The lower jaw of a monster's head, 100,000 a year, inside a toy's helmet. It must fall open by its own weight and be pulled shut. Datum: its pivot, with the lip taken as level.

- Bearings: a blind 3.2 mm bore in each half of the head, faces at ±16.65 mm, bottoms at ±19.2. The halves close round the jaw.
- Actuator: a hook 2.4 mm thick, near the middle. It presses down 11.5 mm behind the pivot and releases by 4 mm, which opens the jaw about 20°.
- Shut, the lip rises 22° toward the front. The snout ends 27 mm ahead of the pivot.
- A smoke nozzle, 4 mm outside, ends 22 mm ahead and 1.5 below the lip, aimed 52° down from it. It is the end of a silicone tube that rises through the jaw's middle, 0.5 mm behind the pivot.
- Stop: two webs in the head, 9 mm and more either side of the middle, meet the scoop's rear edge when the jaw is pulled about 2° past its stroke.

Styling wants red, with a wrinkled chin. Children will pull at it.

Nothing but weight opens this jaw, so friction must be low and the mass must lie in front. It is a scoop with 1.4 mm walls, 32.8 mm wide and reaching 25 mm ahead: about 2 g. Red ABS needs no paint and stands pulling.

Two 3 mm trunnions turn loosely in the 3.2 mm bores and stop 0.2 mm short of their bottoms. They are moulded on, as the head's halves close over them.

Behind, a 3 mm bar runs across at 11.5 mm, so the hook finds it anywhere near the middle. A 4 mm release on that lever gives the 20°.

When shut, the nozzle points at the scoop's front wall. A slot there, 2.4 mm wide and 4 to 9.5 mm below the lip, lets the smoke out; one slide in the mould forms it. The mould parts at the lip. The wrinkles are grooves 0.3 mm deep. A notch in the chin's rear edge clears the smoke tube when the jaw is open.

The nozzle's front rim reaches 23.6 mm from the pivot, just under the lip, and the scoop's inner radius is 23.6 mm. With a plain lip they would touch, and rubbing there can hold so light a jaw shut. So the lip has a notch in front of the nozzle, 6 mm wide and down to 1.6 mm below the lip, which leaves the nozzle about 1 mm clear. The notch is open upward, so it needs no slide, and 2.4 mm of wall stays between it and the smoke slot.

The part in CadQuery (millimetres):

```python
"""Jaw. Drawn about its pivot, with the lip level: a scoop, two trunnions, and the bar that the hook holds down."""

import math
import cadquery as cq

WALL = 1.4
PLAY = 0.2  # running clearance between mouldings
WRINKLES, WRINKLE_W, WRINKLE_DEPTH, WRINKLE_SWEEP, CHIN_NOTCH = [(-22, 8.5), (-20.2, 10), (-18.2, 11.5), (-16, 12.5), (-13.5, 13.5), (-11, 14)], 0.7, 0.3, 12, (3.5, -8)
SMOKE_SLOT = (1.2, -9.5, -4)  # half width, bottom and top under the jaw's lip
NOZZLE_NOTCH = (3, -1.6)  # half width and bottom under the jaw's lip
JAW_R = 25
JAW_HALF = 16.4
JAW_LEVER = 11.5


def polar(centre, radius, angle):
    return centre[0] + radius * math.cos(math.radians(angle)), centre[1] + radius * math.sin(math.radians(angle))


def both(points):
    """A whole outline from its right half."""
    return [*points, *((-u, v) for u, v in reversed(points) if u)]


def jaw_bowl(inset=0):
    half, radius = JAW_HALF - inset, JAW_R - inset
    return (
        cq.Workplane("XY")
        .moveTo(-half, 0)
        .ellipseArc(half, radius, 180, 360)
        .close()
        .revolve(180, (0, 0, 0), (1, 0, 0))
    )


def smoke_slot():
    """The slot flares by a degree towards the outside."""
    half, low, top = SMOKE_SLOT
    length = 6
    flare = length * math.tan(math.radians(1))
    return (
        cq.Workplane("ZX", origin=(0, -JAW_R - 1, 0))
        .center((low + top) / 2, 0)
        .rect(top - low + 2 * flare, 2 * (half + flare))
        .extrude(length, taper=1)
    )


folds = cq.Workplane("XY", origin=(0, 0, -3))
for y, reach in WRINKLES:
    end = polar((0, y), reach, WRINKLE_SWEEP)
    folds = folds.polyline(both([(0, y), end, (end[0], end[1] + WRINKLE_W), (0, y + WRINKLE_W)])).close()
folds = folds.extrude(-(JAW_R - 2)).cut(jaw_bowl(WRINKLE_DEPTH))

chin_notch = (
    cq.Workplane("XY", origin=(0, 0, -JAW_R / 2))
    .polyline(both([(0, CHIN_NOTCH[1]), (CHIN_NOTCH[0], -1.5)]))
    .close()
    .extrude(-(JAW_R / 2 + 1))
)
behind = (
    cq.Workplane("YZ")
    .polyline([(-2, -30), (-1.5, -2.8), (JAW_LEVER + 1.5, -2.8), (JAW_LEVER + 1.5, 1), (30, 1), (30, -30)])
    .close()
    .extrude(20, both=True)
)
above = cq.Workplane("XY", origin=(0, 0, -PLAY)).rect(60, 60).extrude(5)
nozzle_notch = (
    cq.Workplane("XZ", origin=(0, 5 - JAW_R, 0))
    .polyline(both([NOZZLE_NOTCH, (NOZZLE_NOTCH[0] + 0.2, 1)]))
    .close()
    .extrude(6)
)

jaw = (
    jaw_bowl()
    .cut(folds)
    .cut(jaw_bowl(WALL))
    .cut(chin_notch)
    .cut(behind)
    .cut(above)
    .cut(smoke_slot())
    .cut(nozzle_notch)  # clears the smoke nozzle's rim
)

bar = cq.Workplane("YZ").center(JAW_LEVER, 0).circle(1.5).extrude(JAW_HALF - 2.6, both=True)
trunnion = cq.Workplane("YZ", origin=(JAW_HALF - 1.2, 0, 0)).circle(1.5).extrude(3.8)
jaw = jaw.union(bar).union(trunnion).union(trunnion.mirror("YZ"))

result = jaw
```
